Clamp an N20 gear motor, or an axle block of the same section, against a flat carrier in a small classroom robot. The can is a 12 mm cylinder with two flats 10 mm apart, one of which lies on the carrier. Two M2 screws come through the carrier, 9 mm to each side of the motor's axis. Along that axis, measured from the screws' line, the motor's 12 x 10 mm rectangular gearbox begins 5.8 mm outboard, and a block's collars stand 5.8 mm to either side; a frame rib begins 7.2 mm inboard. Motor torque reaches 0.018 N m. When a child presses a wheel on, the motor is pushed inboard with up to about 60 N and must not slide. Cans may be 0.1 mm thin. Each robot has four, so 80,000 a year.

The seat follows the can: it bears on the upper flat and clears the round sides by 0.05 mm. The ears stop 0.2 mm short of the carrier, so the screws draw the roof down on the can before they bottom. For a thin can, two crush ribs 0.07 mm high under the roof keep the pressure on.

Friction alone shouldn't have to hold 60 N. The body is 11.4 mm long, so the foot of its end face lies 0.1 mm from the gearbox, whose two upper corners stop against it. At their height the 1 degree draft has widened the gap to 0.2 to 0.27 mm. The motor must therefore be pushed inboard until it stops before the screws are tightened, or a wheel pressed on later can shift it by that much.

At 80,000 a year the part must come out of a simple tool. It is ABS, parted under the ears; a ridge on the core forms the seat, so nothing slides. Roof and side walls are 1.5 to 1.7 mm, thinning to about 0.9 mm beside the nuts. Only the two upper corners, between the round seat and the square outside, are thicker, at about 3.2 mm: they set the cooling time and may sink a little, but the can doesn't bear there. The ears are 4.2 mm high, with pockets that hold the nuts over a 1.5 mm floor. The pockets sit 0.05 mm outward, which spares the wall beside the seat.

The part in FreeCAD (millimetres):

```python
"""Bracket. The motor lies along x, and the ears' undersides on z = 0. The roof clamps the can, and the corners of the gearbox stop against the end face."""

import math

import FreeCAD as App
import Part
from FreeCAD import Vector

SCREW_HOLE = 2.2
NUT_AF = 4
NUT_POCKET = 4.1
NUT_FLOOR = 1.5
PLATE_FLOOR = 1
MOTOR_W, MOTOR_H = 12, 10
PLATE = 2.5
DRAFT = 1
PLAY = 0.1
BITE = 0.1
CRUSH_R = 0.3
BRACKET_PITCH = 18
BRACKET_W, BRACKET_L, BRACKET_WALL, EAR_D, EAR_H = 11.4, 15.4, 1.5, 7.4, 4.2
EAR_GAP = 0.2  # under the ears: the screws draw it shut and so clamp the can
ROOF_RIB_L, ROOF_RIB_H, ROOF_RIB_PITCH = 1.5, 0.07, 5.6  # two crush ribs under the roof keep a thin can clamped
ORIGIN, X, Y, Z = Vector(0, 0, 0), Vector(1, 0, 0), Vector(0, 1, 0), Vector(0, 0, 1)


def crush_rib(length):
    """A thin upright rib that yields to what is pressed past it on either side in x; its upper end is the lead-in."""
    r = 2 * CRUSH_R
    points = [(-r, 0), (r, 0), (r, length - 1), (0, length), (-r, length - 1), (-r, 0)]
    profile = Part.Face(Part.makePolygon([Vector(x, -r, z) for x, z in points]))
    return profile.extrude(Vector(0, 2 * r, 0)).common(Part.makeCylinder(CRUSH_R, length))


def hexagon(across_flats, y, z):
    """A level hexagon with flats toward y."""
    r = across_flats / 2 / math.cos(math.radians(30))
    angles = [math.radians(60 * i) for i in range(6)]
    points = [Vector(r * math.cos(a), y + r * math.sin(a), z) for a in angles]
    return Part.makePolygon(points + points[:1])


def nut_pocket(depth, outward=0.0):
    """The room of an M2 nut's pocket, from its floor up, with flats toward y and its play moved outward along y. Three crush ribs keep the nut in it."""
    widening = 2 * depth * math.tan(math.radians(DRAFT / 2))
    pocket = Part.makeLoft([hexagon(NUT_POCKET, outward, 0), hexagon(NUT_POCKET + widening, outward, depth)], True, True)
    rib = crush_rib(PLATE - PLATE_FLOOR - PLAY).translated(Vector(NUT_AF / 2 - BITE + CRUSH_R, 0, 0))
    return pocket.cut([rib.rotated(ORIGIN, Z, angle) for angle in (90, 210, 330)])


def bracket_seat():
    """The bracket's opening, seen along the motor: it bears on an N20 can's flat, and clears its round sides."""
    axis, side = MOTOR_H / 2 - EAR_GAP, (MOTOR_W + PLAY) / 2
    flat = math.asin(MOTOR_H / 2 / side)

    def at(y, z):
        return Vector(-BRACKET_W, y, z)

    def on_can(angle, sign):
        return at(sign * side * math.cos(angle), axis + side * math.sin(angle))

    edges = [
        Part.makePolygon([at(-side, axis), at(-side - 0.05, 0), at(side + 0.05, 0), at(side, axis)]).Edges,
        [Part.Arc(at(side, axis), on_can(flat / 2, 1), on_can(flat, 1)).toShape()],
        [Part.LineSegment(on_can(flat, 1), on_can(flat, -1)).toShape()],
        [Part.Arc(on_can(flat, -1), on_can(flat / 2, -1), at(-side, axis)).toShape()],
    ]
    return Part.Face(Part.Wire([edge for group in edges for edge in group]))


def rounded_block(height, corner, top):
    """The drafted block around the can, with rounded corners and a rounded upper rim."""
    draft = math.radians(DRAFT)
    x, y = BRACKET_W / 2 - corner, BRACKET_L / 2 - corner
    rim = corner - height * math.tan(draft)
    setback = top * math.tan(math.pi / 4 - draft / 2)
    middle = math.pi / 4 + draft / 2

    # the outline from a corner's axis outward
    low = Vector(rim + setback * math.sin(draft), 0, height - setback * math.cos(draft))
    mid = Vector(rim - setback + top * math.cos(middle), 0, height - top + top * math.sin(middle))
    high = Vector(rim - setback, 0, height)
    straight = Part.makePolygon([high, Vector(0, 0, height), ORIGIN, Vector(corner, 0, 0), low])
    profile = Part.Face(Part.Wire(straight.Edges + [Part.Arc(low, mid, high).toShape()]))

    # one quarter, then its mirror images
    centre = Vector(x, y, 0)
    round_corner = profile.revolve(ORIGIN, Z, 90).translated(centre)
    side = profile.translated(centre).extrude(Vector(0, -y, 0))
    end = profile.rotated(ORIGIN, Z, 90).translated(centre).extrude(Vector(-x, 0, 0))
    quarter = Part.makeBox(x, y, height).multiFuse([round_corner, side, end]).removeSplitter()
    half = quarter.fuse(quarter.mirror(ORIGIN, X)).removeSplitter()
    return half.fuse(half.mirror(ORIGIN, Y)).removeSplitter()


def ears():
    """Both ears, as one drafted slot along y."""
    low = EAR_D / 2
    high = low - EAR_H * math.tan(math.radians(DRAFT))
    y = BRACKET_PITCH / 2
    points = [(-low, 0), (low, 0), (high, EAR_H), (-high, EAR_H), (-low, 0)]
    middle = Part.Face(Part.makePolygon([Vector(x, -y, z) for x, z in points])).extrude(Vector(0, 2 * y, 0))
    end = Part.makeCone(low, high, EAR_H, Vector(0, y, 0), Z, 180)
    return middle.multiFuse([end, end.mirror(ORIGIN, Y)]).removeSplitter()


height = MOTOR_H - EAR_GAP + BRACKET_WALL
bracket = rounded_block(height, 0.8, 0.5).fuse(ears()).removeSplitter()
bracket = bracket.cut(bracket_seat().extrude(Vector(2 * BRACKET_W, 0, 0)))

rib_z = height - BRACKET_WALL - ROOF_RIB_H + CRUSH_R
roof_ribs = [
    Part.makeCylinder(CRUSH_R, ROOF_RIB_L, Vector(-ROOF_RIB_L / 2, y, rib_z), X)
    for y in (-ROOF_RIB_PITCH / 2, ROOF_RIB_PITCH / 2)
]
bracket = bracket.multiFuse(roof_ribs).removeSplitter()

pocket = nut_pocket(height, PLAY / 2).translated(Vector(0, BRACKET_PITCH / 2, NUT_FLOOR))
bracket = bracket.cut([pocket, pocket.rotated(ORIGIN, Z, 180)])  # their play lies outward, which spares the seat's wall
for y in (-BRACKET_PITCH / 2, BRACKET_PITCH / 2):
    bracket = bracket.cut(Part.makeCylinder(SCREW_HOLE / 2, height, Vector(0, y, 0)))

result = bracket.removeSplitter()
Part.show(result)
```
